This part holds the mains parts of an outdoor instrument behind its service door, so that they come out together. 30 a year.

Datum: centre line and lower pillar screws; x to the right as seen from the door, z up, in mm.

- Two pillars behind, with M4 threads at x ±48, z 0 and 25.
- Power supply in front, 97 wide, 129 high, 0.34 kg: M3 threads at x ±38.5, z 47 and 152. M3 × 4 screws come from behind and may enter it by no more than 2 mm.
- Mains filter: M3 at x −12 and 38, z 7.
- Fuse holder: M3 at x −24, z 9.
- Earth terminal: M4 at x −36, z 17.
- The door's opening spans x ±60, z −10 to 170; the part must pass straight through it.
- It must connect the metal cases to earth. Dry interior.

All the parts sit on one plane, so a flat sheet does the job, laser-cut from 5052-H32 with every hole in the same cut. At 108 × 172 mm it passes the 120 × 180 mm opening with 6 mm free at each side, 3 below and 5 above.

The supply's short screws set the thickness. Through 2.5 mm of sheet, an M3 × 4 screw enters the case by 1.5 mm, safely under its 2 mm limit. The load itself is small: 3.3 N, close to the sheet's face.

Holes are 4.5 mm for M4 and 3.4 mm for M3, which takes up the spread between pillars and bought parts. The sheet stays bare, since paint or anodising would insulate the earth terminal and the cases from it. Corners have a 4 mm radius, so they don't catch hands or wires on the way out.

CAD program (build123d, mm):

```python
"""Chassis, lying on its back: x as in the brief, z toward the door, y up. The lower pillar screws are at y = 95, so the brief's z is y - 95."""

from build123d import *

CLEAR = {2: 2.4, 2.5: 2.9, 3: 3.4, 4: 4.5, 5: 5.5}
PILLARS = ((-45, -48), (50, -42), (50, 42), (-45, 48))
CHASSIS_W, CHASSIS_T, CHASSIS_Z0, CHASSIS_Z1, CHASSIS_BOLT_Z = 108, 2.5, 88, 260, (95, 120)
CHASSIS_X = PILLARS[3][1]
SUPPLY_Z = 194.5
SUPPLY_PITCH = (105, 77)
FILTER_AT, FILTER_PITCH, FUSE_AT, EARTH_AT = (13, 102), 50, (-24, 104), (-36, 112)
DOWN = (Align.CENTER, Align.CENTER, Align.MAX)


def square_of(a, b=None):
    return [(x * a / 2, y * (b or a) / 2) for x, y in ((-1, -1), (1, -1), (1, 1), (-1, 1))]


def at(points, z, down=False):
    """Places on a level, with z up or down."""
    return [Pos(x, y, z) * Rot(180 * down, 0, 0) for x, y in points]


def drill(places, d, depth):
    with Locations(*places):
        Cylinder(d / 2, depth, align=DOWN, mode=Mode.SUBTRACT)


CHASSIS_BOLTS = [(s * CHASSIS_X, z) for s in (-1, 1) for z in CHASSIS_BOLT_Z]
SUPPLY_BOLTS = [(x, SUPPLY_Z + y) for x, y in square_of(*SUPPLY_PITCH[::-1])]
FILTER_BOLTS = [(FILTER_AT[0] + s * FILTER_PITCH / 2, FILTER_AT[1]) for s in (-1, 1)]

with BuildPart() as chassis:
    with BuildSketch():
        with Locations((0, (CHASSIS_Z0 + CHASSIS_Z1) / 2)):
            RectangleRounded(CHASSIS_W, CHASSIS_Z1 - CHASSIS_Z0, 4)
    extrude(amount=CHASSIS_T)
    drill(at([*CHASSIS_BOLTS, EARTH_AT], CHASSIS_T), CLEAR[4], CHASSIS_T)
    drill(at([*SUPPLY_BOLTS, *FILTER_BOLTS, FUSE_AT], CHASSIS_T), CLEAR[3], CHASSIS_T)

result = chassis.part
```
